- Long edge member of an open load frame on a transport robot. People hold it and lean on it.
- Datum: the rail's middle; x along it. The frame measures 2080 mm along this side.
- Joins: 40 mm square end members at both corners, flush above and outside; 40 mm square cross members against its inner face at x ±420.
- Stop-button brackets hang below on M5 screws: at x ±838, 30 mm in from the outer face, and at x ±45, 20 mm in.
- Cables run along the inner face.
- Worst load: 600 N down on a corner, with the cross members as supports.
- Indoor, bare hands, scuffs from fixtures. 60 a year.

Leaning on a corner decides the section. From the cross member's face to the corner is 600 mm, so the rail sees 600 × 0.6 = 360 Nm. A 40 x 40 x 3 mm tube has a section modulus of about 4850 mm³, which makes 74 MPa, about a third of what 304 stands. Its height also matches the neighbours, so the top is flat.

Stainless tube needs no paint that fixtures could scuff off. It is sawn to 2080 mm with 45° mitres, which close the corners without caps or open ends.

A 3 mm wall is thin for M5 threads, and its inside can't be reached. Four countersunk holes underneath, 7 mm wide, therefore take rivet nuts that lie flush under the brackets. The outer face also has four 12 mm holes.

CAD program (CadQuery, mm):

```python
"""Near rail."""

import math
import cadquery as cq

frame_l = 2080
tube, tube_t, tube_r = 40, 3, 4
rail_holes = (-200, 200, 290, 315)
rail_hole_d = 12
corner_in = 148
corner_screw = (122, 16)
side_in = 138
side_screw = (45, -118)
rivet_nut = {5: (7, 8, 12), 6: (9, 10, 14.5)}  # countersunk rivet nuts: hole, head, length
DOWN = (0, 0, -1)
FORE = (1, 0, 0)


def both(values):
    return [s * v for v in values for s in (-1, 1)]


corner_along = (corner_in + corner_screw[1] + corner_screw[0]) / math.sqrt(2)
corner_off = (corner_in + corner_screw[1] - corner_screw[0]) / math.sqrt(2)
tube_underside = cq.Plane(origin=(0, 0, -tube / 2), xDir=FORE, normal=DOWN)  # its v runs toward -Y


def box_tube(length):
    bore = tube - 2 * tube_t
    inside = cq.Workplane("XY").box(length, bore, bore).edges("|X").fillet(tube_r - tube_t)
    return cq.Workplane("XY").box(length, tube, tube).edges("|X").fillet(tube_r).cut(inside)


def mitred(rail, length):
    h = tube / 2
    corner = (
        cq.Workplane("XY")
        .polyline([(length / 2 + 1, h + 1), (length / 2 - tube - 1, -h - 1), (length / 2 + 1, -h - 1)])
        .close()
        .extrude(tube, both=True)
    )
    return rail.cut(corner).cut(corner.mirror("YZ"))


def rivet_holes(rail, thread, spots):
    """Holes for rivet nuts, in the underside of the tube."""
    hole, head, _ = rivet_nut[thread]
    return rail.copyWorkplane(cq.Workplane(tube_underside)).pushPoints(spots).cskHole(hole, head, 90, depth=tube_t)


rail = mitred(box_tube(frame_l), frame_l)
rail = rail.cut(
    cq.Workplane("XZ", origin=(0, tube / 2, 0))
    .pushPoints([(-x, 0) for x in rail_holes])
    .circle(rail_hole_d / 2)
    .extrude(tube_t)
)
rail = rivet_holes(
    rail,
    5,
    [(x, corner_off - tube / 2) for x in both([frame_l / 2 - corner_along])]
    + [(x, side_in + side_screw[1] - tube / 2) for x in both([side_screw[0]])],
)

result = rail
```
